A robot's claw closes two of these, facing each other, on suspect objects: round ones such as a 70 mm tube, and flat ones at the tip. Each sits flush between two finger plates, 6 mm thick and 40 mm apart, held from each side by two M5 x 16 screws. With the tube gripped, those screws lie 43 mm from the claw's axis, 20 mm before and behind the tube's centre. Rubber pads 3 mm thick and 52 mm wide are glued on, across the plates' edges too: two 30 mm long for round things and one 16 mm long for the tip, and at the tip the rubber must touch first. Each side presses with 350 N when shut and about 800 N wide open, outdoors and wet. That makes 80 a year.

A flat face would hold a tube by friction alone. A vee holds it by form, touching on two lines in each jaw. I give the vee an included angle of 120 degrees, with its flanks meeting 43.9 mm from the claw's axis: (35 + 3)/cos 30°, the tube's radius plus the rubber. A 6.5 mm radius in the bottom lets an end mill cut it.

Ahead of the vee is a flat 17 mm long for the tip pad, 27 mm from the axis. With rubber on, the tips stand 24 mm from the axis, ahead of the metal everywhere.

The block is 40 mm wide, to fill the space between the finger plates, and 76 mm long. It is milled from 6061 as one profile, with blind M5 threads from both sides. The back is rounded off toward the tip, so the claw can get in beside things.

The part in FreeCAD (millimetres):

```python
"""Jaw. y is the distance from the claw's axis, and z runs along it toward the tip; the gripped tube's centre is at z = 316."""

import FreeCAD as App
import Part
from FreeCAD import Vector
import math

SIDES = (-1, 1)

PITCH = {3: 0.5, 4: 0.7, 5: 0.8, 6: 1, 8: 1.25, 10: 1.5, 12: 1.75, 16: 2, 20: 2.5}
TAP_DRILL = {3: 2.5, 4: 3.3, 5: 4.2, 6: 5, 8: 6.8, 10: 8.5, 12: 10.2, 16: 14}
PALM_X = 20
JAW_PLATE = 6
CARRIER_D = 70
GRIP_Z = 316
PAD_T = 3
VEE_ANGLE, JAW_Y, JAW_ROOT, JAW_TIP = 30, 24, GRIP_Z - 30, GRIP_Z + 46  # each jaw is a vee for round things, with a tip for flat ones
TIP_Y = JAW_Y + PAD_T
VEE_Y = (CARRIER_D / 2 + PAD_T) / math.cos(math.radians(VEE_ANGLE))
SCREW_D, SCREW_LENGTH = 5, 16
SCREW_Y, SCREW_ZS = 43, (GRIP_Z - 20, GRIP_Z + 20)


def outline(x, *corners):
    """A polygon of (y, z) corners in the plane at x; a corner's third number is its radius."""
    points = [Vector(x, c[0], c[1]) for c in corners]
    bends = []
    for k, (corner, here) in enumerate(zip(corners, points)):
        if len(corner) < 3:
            bends.append([here])
            continue
        radius = corner[2]
        before = (points[k - 1] - here).normalize()
        after = (points[(k + 1) % len(points)] - here).normalize()
        half = before.getAngle(after) / 2
        setback = radius / math.tan(half)
        middle = here + (before + after).normalize() * (radius / math.sin(half) - radius)
        bends.append([here + before * setback, middle, here + after * setback])
    edges = []
    for k, bend in enumerate(bends):
        edges.append(Part.LineSegment(bends[k - 1][-1], bend[0]).toShape())
        if len(bend) == 3:
            edges.append(Part.Arc(*bend).toShape())
    return Part.Face(Part.Wire(edges))


def tapped_hole(d, grip, length, seat, out):
    """The thread runs two pitches past the screw's tip, and the tap drill three more."""
    thread = round(length + 2 * PITCH[d] + 0.4)
    drilled, core = thread + 3 * PITCH[d], TAP_DRILL[d]
    inward = out * -1
    hole = Part.makeCylinder(d / 2, thread - grip, seat + inward * grip, inward)
    drill = Part.makeCylinder(core / 2, drilled - thread, seat + inward * thread, inward)
    point = Part.makeCone(core / 2, 0, 0.3 * core, seat + inward * drilled, inward)
    return hole.fuse(drill).fuse(point)


def vee_y(z):
    return VEE_Y - abs(z - GRIP_Z) * math.tan(math.radians(VEE_ANGLE))


JAW_EDGE = [(62, GRIP_Z + 10, 40), (TIP_Y + 8, JAW_TIP, 5), (TIP_Y, JAW_TIP),
            (TIP_Y, GRIP_Z + (VEE_Y - TIP_Y) / math.tan(math.radians(VEE_ANGLE))), (VEE_Y, GRIP_Z, 6.5),
            (vee_y(JAW_ROOT), JAW_ROOT)]

part = outline(-PALM_X, (62, JAW_ROOT, 5), *JAW_EDGE).extrude(Vector(2 * PALM_X, 0, 0))
for s in SIDES:
    for z in SCREW_ZS:
        seat = Vector(s * (PALM_X + JAW_PLATE), SCREW_Y, z)
        part = part.cut(tapped_hole(SCREW_D, JAW_PLATE, SCREW_LENGTH, seat, Vector(s, 0, 0)))

result = part
Part.show(result)
```
